This is the outer body of a small geared stepper motor, and it carries one ring of magnetic poles. Datum: underside of the floor, body axis, leads toward +x.
- Outside 24 mm, for a clamp.
- Front plate 0.8 thick, top face 19.0 up, radius 11.15, with lugs to radius 12: 7.8 wide on ±y, 9.8 wide on -x, two beyond x = 8. Closed for good, from above.
- Eight pole faces at radius 5, the first 16.9° from +x, for a 9.5 mm magnet of 16 poles. Coil bore radius 5.95; next pole plate 5.2 up, radius 11.15, to which the flux must return.
- Fixed rotor pin, 1.5 mm, shoulder 1.3 up; its 2.2 × 0.35 head stays above the underside.
- Coil studs, 1.67 mm, radius 8.8, at ±135°.
- Lead cover on +x: throat 12.6 wide from 2.6 up to the rim, skirt 15 wide.
- Side punches cut at most 35° off square.
- A 20.5 mm label covers the underside.
- 2 million a year.

The wall must carry flux as well as hold the motor together, so I draw the whole can from 0.8 mm mild steel and plate it with zinc. The poles come from its own floor: eight tapered strips are lanced between radius 4.6 and 8.7 and bent up, and the label hides the holes. Each is 1.8 mm wide at the root, just under the magnet's pole of 1.87.

A dimple 0.5 mm high lifts the pin's seat to 1.3 mm and gives its head room underneath. The 1.6 mm stud holes make a press fit.

The window is 12.8 mm wide. Its edges lie 34.9° off square at the inner wall; one as wide as the skirt would need 42°. Notches 0.8 mm deep in the rim take the plate's lugs, so the plate seats on steel and can't turn. Beside the window, the notches' outer ends are cut at ±60° to +x. Cut parallel to the lugs' edges, they would lie up to 45° off square, 10° too much for the side punches; at 60° they lie 12° off square, and clear the lugs and the stakes. Between the notches, four stakes 2.2 mm wide push the rim 0.55 mm over the plate.

CAD program (CadQuery, mm):

```python
"""Can."""

from math import cos, pi, radians, sin, tan
import cadquery as cq

T = 0.8
BEND_R = 0.4
BEND_K = 0.38
LEAD_IN = 0.3
CAN_R = 12
CAN_H = 19
CAN_CORNER = 1.6
WINDOW_W = 12.8  # its edges lie under the cover's skirt, within 35 degrees of square to the cam punches
WINDOW_SILL = 2.6
EAR_W = 8
NOSE_W = 10  # rim notch on -x
SEAT_X = 7.9  # outer corners of the rim notch on both sides of the window
SEAT_ANGLE = 60  # of this notch's ends to +x, 12 degrees off square to the cam punches
STAKE_ANGLES = (55, 133, -133, -55)
STAKE_W = 2.2
STAKE_DENT = (0.55, 0.7)  # across the wall, down the wall
STAKE_REACH = 0.6
STAKE_H = 0.3
DIMPLE_D = 3.6  # room for the rotor pin's rivet head
DIMPLE_H = 0.5
CLAWS = 8
CLAW_R = 5
CLAW_H = 3.4
CLAW_ROOT = 1.8  # just under the width of a magnet pole, for the detent
CLAW_TIP = 0.8
STEP_ANGLE = 360 / (4 * CLAWS)
MIDDLE_PHASE = STEP_ANGLE / 2  # how far a claw of the next pole plate stands off +x
OUTER_PHASE = 2 * STEP_ANGLE - MIDDLE_PHASE
PEG_CIRCLE_R = 8.8
STUD_HOLE = 1.6
STUD_ANGLES = (135, -135)
COVER_EDGE = 0.5
ROTOR_PIN_D = 1.5
CLAW_FLAT = pi / 2 * (BEND_R + BEND_K * T) + CLAW_H - BEND_R  # a claw's length before it is bent


def polar(r, angle, centre=(0, 0)):
    return (centre[0] + r * cos(radians(angle)), centre[1] + r * sin(radians(angle)))


STUD_XYS = [polar(PEG_CIRCLE_R, a) for a in STUD_ANGLES]


def square_bend(root, width):
    """The bend of a tab on +x that leaves the sheet at x = root."""
    centre = (root, T + BEND_R)
    return (
        cq.Workplane("XZ")
        .moveTo(root, 0)
        .threePointArc(polar(T + BEND_R, -45, centre), (root + T + BEND_R, T + BEND_R))
        .lineTo(root + BEND_R, T + BEND_R)
        .threePointArc(polar(BEND_R, -45, centre), (root, T))
        .close()
        .extrude(width / 2, both=True)
    )


def claw(root):
    """One tapered claw pole on +x, bent up from the sheet at x = root."""
    pole = (
        cq.Workplane("YZ", origin=(CLAW_R, 0, 0))
        .polyline([(-CLAW_ROOT / 2, T + BEND_R), (CLAW_ROOT / 2, T + BEND_R), (CLAW_TIP / 2, T + CLAW_H), (-CLAW_TIP / 2, T + CLAW_H)])
        .close()
        .extrude(T)
    )
    return square_bend(root, CLAW_ROOT).union(pole)


def cup_section():
    """Half the section of the drawn cup, with the dimple in its floor."""
    top, foot = DIMPLE_D / 2, DIMPLE_D / 2 + DIMPLE_H
    lean = T * tan(radians(45 / 2))
    return (
        cq.Workplane("XZ")
        .moveTo(0, DIMPLE_H)
        .lineTo(top - lean, DIMPLE_H)
        .lineTo(foot - lean, 0)
        .lineTo(CAN_R - CAN_CORNER, 0)
        .tangentArcPoint((CAN_R, CAN_CORNER), relative=False)
        .lineTo(CAN_R, CAN_H)
        .lineTo(CAN_R - T + LEAD_IN, CAN_H)
        .lineTo(CAN_R - T, CAN_H - LEAD_IN)
        .lineTo(CAN_R - T, CAN_CORNER)
        .tangentArcPoint((CAN_R - CAN_CORNER, T), relative=False)
        .lineTo(foot, T)
        .lineTo(top, T + DIMPLE_H)
        .lineTo(0, T + DIMPLE_H)
        .close()
    )


def window_cutter(width):
    """The side window on +x, open at the rim."""
    return (
        cq.Workplane("XY", origin=(0, 0, WINDOW_SILL))
        .box(2 * CAN_R, width, CAN_H, centered=(False, True, False))
        .edges("|X and <Z")
        .fillet(COVER_EDGE)
    )


def lance_outline():
    """The opening that a claw on +x leaves in the can's floor."""
    root = CLAW_R - BEND_R
    side = [(root, CLAW_ROOT / 2), (CLAW_R + T, CLAW_ROOT / 2), (root + CLAW_FLAT, CLAW_TIP / 2)]
    return [(x, -y) for x, y in side] + side[::-1]


staked = True

can = cup_section().revolve(360, (0, 0, 0), (0, 1, 0))
can = can.cut(window_cutter(WINDOW_W))

# The front plate's five lugs seat on the floors of the rim's notches
rim = cq.Workplane("XY", origin=(0, 0, CAN_H - T))
can = can.cut(rim.rect(EAR_W, 3 * CAN_R).extrude(T))
can = can.cut(rim.moveTo(-CAN_R, 0).rect(2 * CAN_R, NOSE_W).extrude(T))
# The ends of the notch beside the window would meet at this apex
apex = (SEAT_X - (CAN_R**2 - SEAT_X**2) ** 0.5 / tan(radians(SEAT_ANGLE)), 0)
can = can.cut(
    rim.polyline([apex, polar(2 * CAN_R, -SEAT_ANGLE, apex), polar(2 * CAN_R, SEAT_ANGLE, apex)]).close().extrude(T)
)

can = can.cut(cq.Workplane("XY").pushPoints(STUD_XYS).circle(STUD_HOLE / 2).extrude(T + DIMPLE_H))
can = can.cut(cq.Workplane("XY").circle(ROTOR_PIN_D / 2).extrude(T + DIMPLE_H))

# The lowest ring of claws is lanced from the floor, under the label
lance = cq.Workplane("XY").polyline(lance_outline()).close().extrude(T + DIMPLE_H)
pole = claw(CLAW_R - BEND_R)
for i in range(CLAWS):
    angle = OUTER_PHASE + i * 360 / CLAWS
    can = can.cut(lance.rotate((0, 0, 0), (0, 0, 1), angle))
    can = can.union(pole.rotate((0, 0, 0), (0, 0, 1), angle))

# Four stakes push the rim over the front plate
inner, crest = CAN_R - T, CAN_R - STAKE_DENT[0]
lip = [(inner, CAN_H + STAKE_H), (inner - STAKE_REACH, CAN_H + STAKE_H / 2), (inner - STAKE_REACH, CAN_H), (inner, CAN_H)]
root = [(inner, CAN_H - LEAD_IN), (inner + T / 2, CAN_H - LEAD_IN), (inner + T / 2, CAN_H), (crest, CAN_H)]
stake = cq.Workplane("XZ").polyline(lip + root).close().extrude(STAKE_W / 2, both=True)
dent = (
    cq.Workplane("XZ")
    .polyline([(CAN_R, CAN_H - STAKE_DENT[1]), (CAN_R, CAN_H), (crest, CAN_H)])
    .close()
    .extrude(STAKE_W / 2, both=True)
)
for angle in STAKE_ANGLES if staked else ():
    can = can.union(stake.rotate((0, 0, 0), (0, 0, 1), angle))
    can = can.cut(dent.rotate((0, 0, 0), (0, 0, 1), angle))

result = can
```
